Two of these valve pistons go into each damper, 60,000 a year: one slides with the rod in a 25 mm bore with a split guide band 25 x 22 x 4 mm, the other stands still in a 25 mm pocket, sealed by a 22 x 2 mm O-ring. Each is clamped on a 7.96 mm shank, with a stack of 21 mm flexible discs on one face and, on the other, either more such discs or a loose check disc 21 mm outside and 11.2 mm inside. Oil must pass each way through its own ports, so that each face's discs control one direction only, at a pressure difference of about 1.9 MPa in normal rebound.

Six ports with shaped inlets would be slow to machine 60,000 times, so the piston is pressed and sintered from steel powder, with everything but the outer groove and the reamed bore formed along the pressing direction.

The ports are curved slots 3 mm wide on a 7.9 mm radius. They end at 9.4 mm radius, which leaves the 21 mm discs a 1.1 mm sealing land, and they start at 6.4 mm, outside the check disc's hole. Alternate ports have a 5 mm wide, 1.6 mm deep inlet on opposite faces, running out to the rim. Oil gets in under the discs there, and leaves by lifting the discs on the far side.

The body is 24.6 mm across, clear of the bore. One turned groove, 4.15 mm wide with a 22 mm root, takes either the guide band or the O-ring, so one piece does both jobs. At 10 mm high, it keeps 1.3 mm of metal between groove and inlets.

CAD program (FreeCAD, mm):

```python
"""Piston."""

import math

import FreeCAD as App
import Part
from FreeCAD import Vector

FINE_D = 8
BORE = 25
PISTON_D = 24.6
PISTON_H = 10
BAND_T = 1.5
BAND_GROOVE = 4.15
PORTS, PORT_R, PORT_W, PORT_ARC, INLET_W, INLET_DEPTH = 6, 7.9, 3, 24, 5, 1.6


def groove(root, z, width):
    base = Vector(0, 0, z)
    return Part.makeCylinder(root / 2 + 5, width, base).cut(Part.makeCylinder(root / 2, width, base))


def port():
    """An arc slot with round ends, centred on +x."""
    a = math.radians(PORT_ARC / 2)
    c, s = math.cos(a), math.sin(a)
    inner, outer, end = PORT_R - PORT_W / 2, PORT_R + PORT_W / 2, PORT_W / 2
    tip_x, tip_y = PORT_R * c - end * s, PORT_R * s + end * c
    p1 = Vector(outer * c, -outer * s, 0)
    p2 = Vector(outer * c, outer * s, 0)
    p3 = Vector(inner * c, inner * s, 0)
    p4 = Vector(inner * c, -inner * s, 0)
    arcs = [
        Part.Arc(p1, Vector(outer, 0, 0), p2),
        Part.Arc(p2, Vector(tip_x, tip_y, 0), p3),
        Part.Arc(p3, Vector(inner, 0, 0), p4),
        Part.Arc(p4, Vector(tip_x, -tip_y, 0), p1),
    ]
    wire = Part.Wire([arc.toShape() for arc in arcs])
    return Part.Face(wire).extrude(Vector(0, 0, PISTON_H))


def piston_pressing(hole=FINE_D):
    """Alternate ports have an inlet on opposite faces, so each shim stack throttles one direction."""
    piston = Part.makeCylinder(PISTON_D / 2, PISTON_H).cut(Part.makeCylinder(hole / 2, PISTON_H))
    slot = port()
    for i in range(PORTS):
        piston = piston.cut(slot.rotated(Vector(0, 0, 0), Vector(0, 0, 1), i * 360 / PORTS))

    # The wedge narrows along +y, then is stood up along +z
    inset = INLET_DEPTH * math.tan(math.radians(10))
    x1, x2 = PORT_R, PORT_R + PISTON_D / 2
    half = INLET_W / 2
    lower = Part.makeWedge(
        x1, 0, -half, -half + inset, x1 + inset,
        x2, INLET_DEPTH, half, half - inset, x2 - inset,
    ).rotated(Vector(0, 0, 0), Vector(1, 0, 0), 90)
    upper = lower.rotated(Vector(0, 0, PISTON_H / 2), Vector(0, 1, 0), 180)
    for inlet in (lower, upper):
        for i in range(PORTS // 2):
            piston = piston.cut(inlet.rotated(Vector(0, 0, 0), Vector(0, 0, 1), i * 360 / (PORTS // 2)))
    return piston


result = piston_pressing().cut(
    groove(BORE - 2 * BAND_T, (PISTON_H - BAND_GROOVE) / 2, BAND_GROOVE)
)
Part.show(result)
```
